- Holds a gear motor, and the bearing of the bevel pinion on its shaft, in the tray of an exoskeleton's joint drive. It also closes the end of the greased gear room.
- Datum: the shaft's axis, at the gearhead's face; distances run toward the gears.
- Gearhead: 42 mm square flange, 35 mm pilot 2 mm long, four M3 screws on a 50 mm circle at 45°.
- Pinion bearing: double-row, 37 mm outside, lying from 7 to 20 mm. Its outer ring must slide in, and thrust pushes it toward the motor.
- Pinion teeth: straight bevel, 20° pressure angle, 26.6° pitch angle. At the middle of their length they mesh 12.8 mm below the axis, at 28 mm, and push the pinion away from the tray.
- Tray: slot 45 mm wide, floor 21 mm below the axis. Lands beside it lie 13 mm below the axis and start at 4 mm, with M4 threads 29 mm either side at 8.5 mm and 4 mm dowels at 16 mm.
- The gear case ends at 20.2 mm and is 22 mm high above the axis.
- Peak shaft torque 16.5 N m; some 10 W of motor heat must reach the tray.
- 400 a year.

Gearhead and pinion bearing must share one axis, so one block carries both and their seats are bored in line. It is 20 mm thick, which brings its inner face to the bearing's end and leaves 0.2 mm to the gear case for liquid gasket.

The gearhead's 35 mm pilot bore runs through. From the other side a 37.02 mm seat goes 13 mm deep, so a 1 mm shoulder is left to take the bearing's thrust. The extra 0.02 mm lets the ring slide in.

The body is 44.8 mm wide, 0.1 mm clear of the slot on each side and at the floor. Two ears, 10 mm high, rest on the lands. At peak torque the pinion's teeth push the block sideways with 16.5 / 0.0128 = 1290 N. This acts at the height of the lands, so it hardly rolls the block. Even without the screws' grip, a dowel would bear some 750 N, or 60 MPa in shear. The teeth also lift the pinion with 1290 x tan 20° x cos 26.6° = 420 N. That tips the block about the lands' end at 4 mm, and pulls at each screw with 420 x 24 / 4.5 / 2 = 1120 N. An M4 screw of class 8.8, tightened to some 4 kN, holds it. The dowels fix the position, so the gear mesh returns after a repair.

I mill it from 7075-T6. It is stiff, and it leads the motor's heat into the tray. The M3 threads are blind, 9 mm deep, so grease cannot leak along them.

The part in FreeCAD (millimetres):

```python
"""Motor bracket. The gear room's end wall: it carries the bevel pinion's bearing and, in line with it, the gearhead."""

import FreeCAD as App
import Part
from FreeCAD import Vector
from math import cos, radians, sin, tan

DECK = 20
BEARINGS = {"6907": (35, 55, 10), "16006": (30, 55, 9), "6001": (12, 28, 8), "6201": (12, 32, 10), "3904": (20, 37, 13)}
BEVEL_BEARING = BEARINGS["3904"]
WELL = 12
SEAT_PLAY = 0.02
SEAM = 0.1  # round the motor bracket, closed with liquid gasket
CASE_HUMP = 55
MOTOR_X = 106
MOTOR_Z = 33
MOTOR_PCD = 50
MOTOR_PILOT = 35
BRACKET_T, BRACKET_HALF, BRACKET_EAR, BRACKET_SCREW_Y, DECK_END = 20, 22.5, 30, 29, 102
PITCH = {3: 0.5, 4: 0.7, 5: 0.8, 6: 1, 8: 1.25, 14: 2}
UP, DOWN = (0, 0, 1), (0, 0, -1)
LEAD_IN = 0.4


def revolved(outline):
    """A solid about z from its half section (r, z)."""
    points = [Vector(r, 0, z) for r, z in outline]
    profile = Part.Face(Part.makePolygon(points + points[:1]))
    return profile.revolve(Vector(0, 0, 0), Vector(0, 0, 1), 360)


def hole_form(kind, d, depth, sink=0, blind=False):
    """What the tools take away for one hole, from its mouth along +z."""
    r = d / 2
    outline = [(0, 0), (sink / 2, 0), (r, sink / 2 - r)] if sink else [(0, 0), (r, 0)]
    outline.append((r, depth))
    if blind and kind == "tap":
        r, more = r - PITCH[d] / 2, 3 * PITCH[d]
        outline += [(r, depth), (r, depth + more)]
        depth += more
    outline.append((0, depth + (r / tan(radians(59)) if blind and kind != "flat" else 0)))
    return revolved(outline)


def placed(shape, at, along):
    """A copy of the shape moved to its mouth, with its z turned along the hole."""
    turn = App.Rotation(Vector(0, 0, 1), Vector(*along))
    return shape.transformed(App.Placement(Vector(*at), turn).toMatrix())


def bores(kind, d, places, along, depth, sink=0, blind=False):
    """Holes of one kind (drill, flat, ream or tap) from their mouths; sink is the diameter of a 90 degree countersink."""
    form = hole_form(kind, d, depth, sink, blind)
    return [placed(form, at, along) for at in places]


def level(places, z):
    return [(x, y, z) for x, y in places]


def polar(r, angles):
    return [(r * cos(radians(a)), r * sin(radians(a))) for a in angles]


def seat(d, depth):
    """A bearing seat with its lead-in, from the mouth along +z."""
    return hole_form("flat", d, depth, d + 2 * LEAD_IN, True)


def block(x0, x1, y0, y1):
    """A block between its sides, as thick as the bracket."""
    return Part.makeBox(x1 - x0, y1 - y0, BRACKET_T, Vector(x0, y0, 0))


def upright(edge):
    return edge.BoundBox.ZLength > BRACKET_T / 2


BRACKET_SCREWS, BRACKET_DOWELS = ([(DECK_END - dx, s * BRACKET_SCREW_Y) for s in (1, -1)] for dx in (4.5, 12))
MOTOR_SCREWS = polar(MOTOR_PCD / 2, range(45, 360, 90))
BRACKET_HOLES = (bores("tap", 3, level(MOTOR_SCREWS, 0), UP, 9, blind=True)
                 + bores("drill", 4.5, [(y, DECK - MOTOR_Z, MOTOR_X - x) for x, y in BRACKET_SCREWS], (0, 1, 0), BRACKET_EAR - DECK)
                 + bores("ream", 4.02, [(y, DECK - MOTOR_Z, MOTOR_X - x) for x, y in BRACKET_DOWELS], (0, 1, 0), BRACKET_EAR - DECK, 4.6))

half = BRACKET_HALF - SEAM
ear_top = BRACKET_EAR - MOTOR_Z
ears = block(-35, 35, DECK - MOTOR_Z, ear_top)
ears = ears.makeFillet(1, [e for e in ears.Edges if upright(e)])
bracket = block(-half, half, WELL + SEAM - MOTOR_Z, CASE_HUMP - MOTOR_Z).fuse(ears).removeSplitter()

# the inner corners above the ears
inner = [e for e in bracket.Edges if upright(e)
         and abs(abs(e.CenterOfMass.x) - half) < 0.01
         and abs(e.CenterOfMass.y - ear_top) < 0.01]
bracket = bracket.makeFillet(2.5, inner)

bracket = bracket.cut(seat(MOTOR_PILOT, BRACKET_T))
bracket = bracket.cut(placed(seat(BEVEL_BEARING[1] + SEAT_PLAY, BEVEL_BEARING[2]), (0, 0, BRACKET_T), DOWN))
for hole in BRACKET_HOLES:
    bracket = bracket.cut(hole)

result = bracket.removeSplitter()
Part.show(result)
```
